The last spur gear in the travel drive of a small floor toy. It turns an upright shaft. Heights are from the ground.
- Pinion: 10 teeth, module 0.5, 20°, profile shift +0.3, its axis 32.6 mm away, teeth from 26.3 to 29.9 mm. Ratio 12:1.
- Shaft: 2 mm steel, knurled where it grips, its ends chamfered 0.2 mm; pressed in from below, its top at 32.4 mm.
- Room: a floor at 27.1 mm, a ceiling at 30.5 mm, a wall at 31.2 mm radius.
- In the middle a fixed tube, 8 mm across, rises to 29.25 mm, and a 4.8 mm journal inside it to 29.35 mm.
- Above, the ceiling has a recess 12.6 mm across up to 31.3 mm, then a 5.15 mm bearing hole up to 33.5 mm, and over its middle a 2.5 mm hole that runs on upward.
- 187 rpm; 60 mN m when stalled.
- Homes, dry or damp; greased.
- 100,000 a year.

The ratio asks for 120 teeth, so the pitch radius is 30 mm. At that size damp matters: if nylon grew by half a per cent, the radius would gain 0.15 mm, more than the 0.1 mm by which the centres are opened. Acetal hardly takes up water and runs well in a plain bearing.

The rim is 2 mm thick, with 0.7 mm free above and below. The fixed tube stands in the way of a flat hub, so the middle is dished up over it and into the ceiling's recess. From there a 4.95 mm hub turns in the bearing hole, at only 0.05 m/s.

The bore is blind and 2.9 mm deep, and the shaft stops on its floor, which sets the gear's height. At stall the press fit carries 60 N at 1 mm radius, about 4 MPa over the 2.4 mm that grip between the bore's lead-in and the shaft's chamfer. Friction alone can't hold that: 0.02 mm of interference presses with some 16 MPa, which at a friction of 0.2 gives 3 MPa, and less as the acetal creeps. So the shaft's knurl must bite. A gate in the middle of the hub fills the rim evenly and keeps it round; its stub has room in the 2.5 mm hole above.

CAD program (FreeCAD, mm):

```python
"""Centre wheel. Of acetal, which damp doesn't swell, and dished over the fixed tube. Its hub turns in the ceiling's bearing hole, and the shaft stops on the floor of its bore."""

import math
import FreeCAD as App
import Part
from FreeCAD import Vector

SEAM_Z = 39
PORT_H = 13
DECK = 2
RIB = 1.5
DRAFT = 0.75
LEAD = 0.3
PRESS = 0.02  # before a shaft's knurl bites
FLOOR_Z = SEAM_Z - PORT_H / 2
UNDER_Z = FLOOR_Z - DECK
MODULE = 0.5
PRESSURE_ANGLE = 20
SHIFT = 0.3
BACKLASH = 0.1
WHEEL_TEETH = 120
MITRE_BACK = 5.8
PAN_Z = 26.1
SHAFT_D = 2
SHAFT_GRIP = 2.9
SHAFT_CAP = 0.9
WHEEL_D = 24
JOURNAL_L = 10
JOURNAL_PLAY = 0.15
BEARING_D = 8
HUB_D = 5
AXLE_Z = WHEEL_D / 2
CARRIER_TOP = AXLE_Z + MITRE_BACK + 0.05 + RIB
JOURNAL_TOP = CARRIER_TOP + JOURNAL_L
HUB_Z = JOURNAL_TOP + JOURNAL_PLAY
HUB_TOP = HUB_Z + SHAFT_GRIP + SHAFT_CAP
PAN_TOP = PAN_Z + 1
WHEEL_ROOM = 0.7  # over and under the centre wheel's rim


def polar(r, angle, z=0):
    return Vector(r * math.cos(math.radians(angle)), r * math.sin(math.radians(angle)), z)


def slant(height):
    return abs(height) * math.tan(math.radians(DRAFT))


def turned(*points):
    """A solid of revolution about z through (r, z) points."""
    corners = [Vector(r, 0, z) for r, z in points]
    section = Part.Face(Part.makePolygon(corners + corners[:1]))
    return section.revolve(Vector(0, 0, 0), Vector(0, 0, 1), 360)


def boss(d, root, tip, lead=0):
    """A drafted boss or pin, d across at its tip, which may have a lead-in."""
    way = math.copysign(1, tip - root)
    end = [(d / 2, tip - way * lead), (d / 2 - lead, tip)] if lead else [(d / 2, tip)]
    return turned((0, root), (d / 2 + slant(tip - root), root), *end, (0, tip))


def bore(d, mouth, end):
    """A cored hole, d across, with a lead-in at its mouth."""
    way, r = math.copysign(1, end - mouth), d / 2
    return turned((0, mouth), (r + LEAD, mouth), (r, mouth + way * LEAD), (r, end), (0, end))


def half_tooth(teeth, shift, r):
    """Half the angle, in radians, that an involute tooth takes up at radius r."""
    involute = lambda a: math.tan(a) - a
    pressure = math.radians(PRESSURE_ANGLE)
    base = MODULE * teeth / 2 * math.cos(pressure)
    return (math.pi / 2 + 2 * shift * math.tan(pressure)) / teeth + involute(pressure) - involute(math.acos(min(base / r, 1)))


def gear_outline(teeth, shift, backlash=0, addendum=0.9):
    """Involute teeth, the first on the x axis."""
    pitch_r = MODULE * teeth / 2
    root, tip = pitch_r + MODULE * (shift - 1.25) + 0.01, pitch_r + MODULE * (shift + addendum)
    middle = (root + tip) / 2
    half = lambda r: math.degrees(half_tooth(teeth, shift, r) - backlash / 2 / pitch_r)
    pitch = 360 / teeth
    edges = []
    for i in range(teeth):
        a = i * pitch
        rise = [polar(r, a - half(r)) for r in (root, middle, tip)]
        fall = [polar(r, a + half(r)) for r in (tip, middle, root)]
        following = polar(root, (i + 1) % teeth * pitch - half(root))
        edges += [
            Part.Arc(*rise).toShape(),
            Part.LineSegment(rise[-1], fall[0]).toShape(),
            Part.Arc(*fall).toShape(),
            Part.Arc(fall[-1], polar(root, a + pitch / 2), following).toShape(),
        ]
    return Part.Face(Part.Wire(edges))


low, high, dish_d = PAN_TOP + WHEEL_ROOM, UNDER_Z - WHEEL_ROOM, BEARING_D + 0.8
outline = gear_outline(WHEEL_TEETH, -SHIFT, BACKLASH, addendum=1)
gear = outline.translated(Vector(0, 0, low)).extrude(Vector(0, 0, high - low))
gear = gear.fuse(boss(dish_d + 2 * RIB, high, HUB_Z + RIB, lead=0.5))
gear = gear.fuse(boss(HUB_D - 0.05, HUB_Z + RIB, HUB_TOP, lead=LEAD))
gear = gear.cut(boss(dish_d, low, HUB_Z))
gear = gear.cut(bore(SHAFT_D - PRESS, HUB_Z, HUB_Z + SHAFT_GRIP))

result = gear.removeSplitter()
Part.show(result)
```
